Inside the launcher, 40 mm balls queue in a vertical drop above the firing chute. Please design the tube that keeps them in line while a gate lets them down singly.

Heights are above the table; y is measured from the base's centre, port toward −y. The drop's axis is at x 0, y −22.5. Above, a funnel with a 43.7 mm throat ends at 129. Below, the chute's top edge lies at 93.5, with side walls about 45 mm apart and screw bosses at x ±28.8, y −22.5, for 2.6 mm tapping screws.

The gate pivots behind, at y 5.5, height 110. Its two claws end in bars 10 mm wide: the lower passes the tube's rear below 103, the upper above 117. A freed ball rolls forward off the lower claw, and a fired ball leaves forward at 26 degrees, its top reaching about 93.5 at the tube's front. The gate is already in place when this part goes in from the front. We make 50,000 a year.

A plain tube would do for the queue; the claws and the moving ball decide the rest.

The tube runs from 93.5 to 128, with a 1.6 mm wall. Its bore is 44.9 mm at the bottom and 44.2 at the top. That is wider than the funnel's throat, so no edge catches a falling ball, and the taper is the mould's draft.

At the back, an arch up to 103 admits the lower claw and a notch down from the top to 117 admits the upper one. Both are 12.6 to 13.8 mm wide, and the bridge between them keeps the tube round. As both are open at an end, the mould needs no slide, and the part slides in past the claws.

In front, an arch 8 mm high gives room to the ball rolling off the lower claw and to the one being fired, which would otherwise pass the edge with no clearance.

A 2 mm flange carries two screw ears and two strips along the chute's side walls. The material is ABS.

The part in OpenSCAD (millimetres):

```openscad
// Drop guide.

$fn = 192;
eps = 0.01;

PASSAGE_R = 22;  // nominal radius of the balls' way; the tube's bore adds 0.45 at its foot
WALL = 1.8;
DRAFT = 0.6;     // draft on walls
SHUT_OFF = 3;    // draft where the mould shuts steel on steel
CLEAR_D = 3.0;
PATH_R = 45;
DROP_Y = -PATH_R / 2;
CLAW_SLOT = 13;
CHUTE_TOP = 93.5;
GUIDE_FLANGE = 2;
GUIDE_TOP = 128;
WING_FRONT = -57;
WING_BACK = -13.5;
WING_W = 3.6;
GUIDE_SCREWS = [[-28.8, DROP_Y], [28.8, DROP_Y]];
GUIDE_EAR_D = 7;
CLAW_BRIDGE = [103, 117];
ARCH_DEEP = 11;
ARCH_H = 8;

inner = PASSAGE_R + 0.3;
half = CLAW_SLOT / 2 + 0.4;
rear = DROP_Y + PASSAGE_R;
front = DROP_Y - PASSAGE_R;

// A rectangular cutter along z: true to size at its root, narrowing toward its tip.
// It runs on past its root by eps.
module cutter(x0, x1, y0, y1, root, tip, draft = SHUT_OFF) {
    length = abs(tip - root) + eps;
    grow = 2 * eps * tan(draft);
    w = x1 - x0 + grow;
    d = y1 - y0 + grow;
    shrink = 2 * length * tan(draft);
    translate([(x0 + x1) / 2, (y0 + y1) / 2, root])
        rotate([tip < root ? 180 : 0, 0, 0])
            translate([0, 0, -eps])
                linear_extrude(length, scale = [(w - shrink) / w, (d - shrink) / d])
                    square([w, d], center = true);
}

// The tube's cone, narrowing upward; over lengthens it at both ends.
module guide_tube(wall, over = 0) {
    r = PASSAGE_R + 0.45 + wall;
    height = GUIDE_TOP - CHUTE_TOP;
    translate([0, DROP_Y, CHUTE_TOP - over])
        cylinder(h = height + 2 * over,
                 r1 = r + over * tan(DRAFT),
                 r2 = r - (height + over) * tan(DRAFT));
}

// Ways under the tube's edge: behind for the lower claw, in front for the ball
// as it rolls off that claw and as it leaves.
module guide_arches() {
    cutter(-half, half, rear - 4, rear + 4, CHUTE_TOP, CLAW_BRIDGE[0]);
    cutter(-PASSAGE_R, PASSAGE_R, front - 4, front + ARCH_DEEP, CHUTE_TOP, CHUTE_TOP + ARCH_H);
}

// The way for the upper claw.
module guide_notch() {
    cutter(-half, half, rear - 4, rear + 4, GUIDE_TOP, CLAW_BRIDGE[1]);
}

module wing() {
    translate([inner, WING_FRONT])
        offset(r = 1) offset(delta = -1)
            square([WING_W, WING_BACK - WING_FRONT]);
}

module flange() {
    translate([0, 0, CHUTE_TOP])
        linear_extrude(GUIDE_FLANGE) {
            wing();
            mirror([1, 0]) wing();
            hull()
                for (at = GUIDE_SCREWS)
                    translate(at) circle(d = GUIDE_EAR_D);
        }
}

difference() {
    union() {
        guide_tube(WALL - 0.2);
        flange();
    }
    guide_tube(0, eps);
    guide_notch();
    guide_arches();
    for (at = GUIDE_SCREWS)
        translate([at[0], at[1], CHUTE_TOP - eps])
            cylinder(h = GUIDE_FLANGE + 2 * eps, d = CLEAR_D);
}
```
